- The roof plate of a pupil-built robot car guards boards beneath it, keeps them in view, and carries sensors.
- Datum: centre line, 15 mm behind the front axle; y runs to the tail.
- It stands on four M3 screws at (±74.1, -76.9) and (±35.7, 112), each with its head above and a nut below.
- Side sensors screw on at (±77, 11.5), tail sensors at (±75.5, 99.5), all M3. At least 25 M3 holes stay free.
- A driver board (37 mm M3 square) may go near y = -50. A micro servo goes at y = -96.5: body 22.5 x 12 mm, screws 28 mm apart.
- All 0.5 kg of the car's load may be put on it.
- The wheels' tops are 31.5 mm below, so they don't limit its outline. The car must fit 260 x 185 mm.
- 1,000 a year, in a shop whose presses take 80 mm pieces.

A clear plate this size can't be moulded here, so it is laser-cut from 3 mm acrylic, 232.5 mm long and 165 mm wide.

The outline goes wide only where something is fixed. The round nose reaches the front posts, two ears carry the side sensors, and two rear wings carry the tail sensors. Between them the plate is 107 mm wide, which saves weight. Each ear has a window of 17.5 x 12.5 mm.

There are 36 M3 holes of 3.2 mm. The posts use four and the sensors four, so 28 stay free. The servo's screw holes are only 2.4 mm, which keeps a 1.3 mm web beside its 23 x 14 mm opening.

The posts are 189 mm apart lengthwise. A load of 4.9 N in the middle gives 4.9 x 189 / 4 = 232 N mm. At the narrowest section, 58 mm beside a wire slot, that is 2.7 MPa, low enough for acrylic to bear for years.

The model, in CadQuery:

```python
"""Upper deck."""

import math
import cadquery as cq

SHEET = 3
DECK_W, WAIST_W = 165, 107
NOSE_Y, NOSE_R, WING_Y = -115.5, 103.5, -72
TAIL_Y, TAIL_R, TAIL_WING_Y = 117, 26, 95
TIP_R, CORNER_R, SLOT_R = 2, 1.5, 1
HOLE = 3.2  # M3 clearance, ISO 273 fine
NOSE_HOLES, NOSE_HOLE_R, NOSE_HOLE_STEP = 9, 98.5, 12.2
TAIL_HOLES, TAIL_HOLE_Y = 7, 112
SIDE_HOLES, SIDE_HOLE_X, SIDE_HOLE_Y, SIDE_HOLE_PITCH = 4, 48.5, 11, 46
ROW_HOLES, ROW_AT, ROW_PITCH = 4, (-6, 67.5), 10
DRIVER_Y, DRIVER_PITCH = -51.5, 37  # L298N driver module
UPPER_DRIVER_X = -2.5
SERVO_Y, SERVO_L, SERVO_W, SERVO_PITCH = -96.5, 23, 14, 28  # SG90 micro servo
SERVO_HOLE = 2.4  # small enough to leave a web beside the opening
WIRE_SLOT_W, END_SLOT_L, MID_SLOT_L = 4, 26.5, 49
END_SLOT_X, END_SLOT_YS = 27, (-82.5, 100)
MID_SLOTS = ((3.5, -21), (0, 41))
BOARD_SLOT_L, BOARD_SLOT_W = 10.5, 3.5
BOARD_SLOTS_ACROSS, BOARD_SLOTS_ALONG = ((-25, -14.5), (-25, 33.5)), ((28.5, -4.5), (28.5, 30.5))
EAR_Y, EAR_W, EAR_WINDOW_L, EAR_WINDOW_W, EAR_HOLE_X = 11.5, 20, 17.5, 12.5, 77
WING_HOLE_AT = (75.5, 99.5)
TAB_W = 12.5
TAB_PLAY = 0.4
FRONT_AXLE_Y, WHEELBASE = -15, 93
BOX_T = 18.8
MOUNT_X = -20.5
NOSE_CENTRE_Y = NOSE_Y + NOSE_R
TAIL_HOLE_PITCH = WAIST_W / (TAIL_HOLES - 1)
AXLE_YS = (FRONT_AXLE_Y, FRONT_AXLE_Y + WHEELBASE)
BOX_X = WAIST_W / 2 - SHEET
TAB_XS = (BOX_X + SHEET / 2, BOX_X - BOX_T - SHEET / 2)


def polar(radius, angle):
    return radius * math.cos(math.radians(angle)), radius * math.sin(math.radians(angle))


def nose_hole(k):
    x, y = polar(NOSE_HOLE_R, -90 + NOSE_HOLE_STEP * (k - (NOSE_HOLES - 1) / 2))
    return x, NOSE_CENTRE_Y + y


def rounded(length, width, radius, points):
    """Rounded rectangles of sheet thickness, centred on the points."""
    return cq.Workplane("XY").pushPoints(points).rect(length, width).extrude(SHEET).edges("|Z").fillet(radius)


# Nose, waist, side ears and rear wings
nose_x = math.sqrt(NOSE_R**2 - (WING_Y - NOSE_CENTRE_Y) ** 2)
nose = (
    cq.Workplane("XY")
    .moveTo(-nose_x, WING_Y)
    .threePointArc((0, NOSE_Y), (nose_x, WING_Y))
    .close()
    .extrude(SHEET)
    .edges("|Z")
    .fillet(TIP_R)
)
waist = (
    cq.Workplane("XY")
    .center(0, (WING_Y + TAIL_Y) / 2)
    .rect(WAIST_W, TAIL_Y - WING_Y)
    .extrude(SHEET)
)
ears = rounded(DECK_W, EAR_W, CORNER_R, [(0, EAR_Y)])
tail = (
    rounded(DECK_W + 1, 3 * TAIL_R, TAIL_R, [(0, TAIL_Y - 3 * TAIL_R / 2)])
    .intersect(
        cq.Workplane("XY", origin=(0, TAIL_WING_Y, 0))
        .box(2 * DECK_W, 3 * TAIL_R, SHEET, centered=(True, False, False))
    )
    .edges("|Z")
    .edges("<Y")
    .fillet(TIP_R)
)
deck = (
    waist.union(nose)
    .union(ears)
    .union(tail)
    .edges("|Z")
    .filter(lambda e: abs(abs(e.Center().x) - WAIST_W / 2) < 0.001 and e.Center().y < TAIL_Y - 1)
    .fillet(CORNER_R)
)

# Notches for the outer motor tabs, slots for the inner ones; on the upper deck they stay empty
deck = deck.cut(
    cq.Workplane("XY")
    .pushPoints([(side * x, y + MOUNT_X) for side in (1, -1) for y in AXLE_YS for x in TAB_XS])
    .rect(SHEET + TAB_PLAY, TAB_W + TAB_PLAY)
    .extrude(SHEET)
)

# Servo opening, wire slots and slots for a controller board
deck = (
    deck.cut(rounded(SERVO_L, SERVO_W, SLOT_R / 2, [(0, SERVO_Y)]))
    .cut(rounded(END_SLOT_L, WIRE_SLOT_W, SLOT_R, [(side * END_SLOT_X, y) for side in (1, -1) for y in END_SLOT_YS]))
    .cut(rounded(MID_SLOT_L, WIRE_SLOT_W, SLOT_R, MID_SLOTS))
    .cut(rounded(BOARD_SLOT_L, BOARD_SLOT_W, SLOT_R, BOARD_SLOTS_ACROSS))
    .cut(rounded(BOARD_SLOT_W, BOARD_SLOT_L, SLOT_R, BOARD_SLOTS_ALONG))
)
ear_window_x = (WAIST_W + EAR_WINDOW_L) / 2
deck = deck.cut(
    rounded(EAR_WINDOW_L, EAR_WINDOW_W, SLOT_R / 2, [(-ear_window_x, EAR_Y), (ear_window_x, EAR_Y)])
)
deck = (
    deck.faces(">Z").workplane(origin=(0, SERVO_Y, 0))
    .rarray(SERVO_PITCH, 1, 2, 1)
    .hole(SERVO_HOLE)
)

# M3 holes
deck = (
    deck.faces(">Z").workplane(origin=(0, 0, 0))
    .pushPoints([nose_hole(k) for k in range(NOSE_HOLES)])
    .hole(HOLE)
    .faces(">Z").workplane(origin=(0, TAIL_HOLE_Y, 0))
    .rarray(TAIL_HOLE_PITCH, 1, TAIL_HOLES, 1)
    .hole(HOLE)
    .faces(">Z").workplane(origin=(0, SIDE_HOLE_Y, 0))
    .rarray(2 * SIDE_HOLE_X, SIDE_HOLE_PITCH, 2, SIDE_HOLES)
    .hole(HOLE)
    .faces(">Z").workplane(origin=(*ROW_AT, 0))
    .rarray(1, ROW_PITCH, 1, ROW_HOLES)
    .hole(HOLE)
    .faces(">Z").workplane(origin=(UPPER_DRIVER_X, DRIVER_Y, 0))
    .rarray(DRIVER_PITCH, DRIVER_PITCH, 2, 2)
    .hole(HOLE)
    .faces(">Z").workplane(origin=(0, 0, 0))
    .pushPoints([(side * x, y) for side in (1, -1) for x, y in ((EAR_HOLE_X, EAR_Y), WING_HOLE_AT)])
    .hole(HOLE)
)

result = deck
```
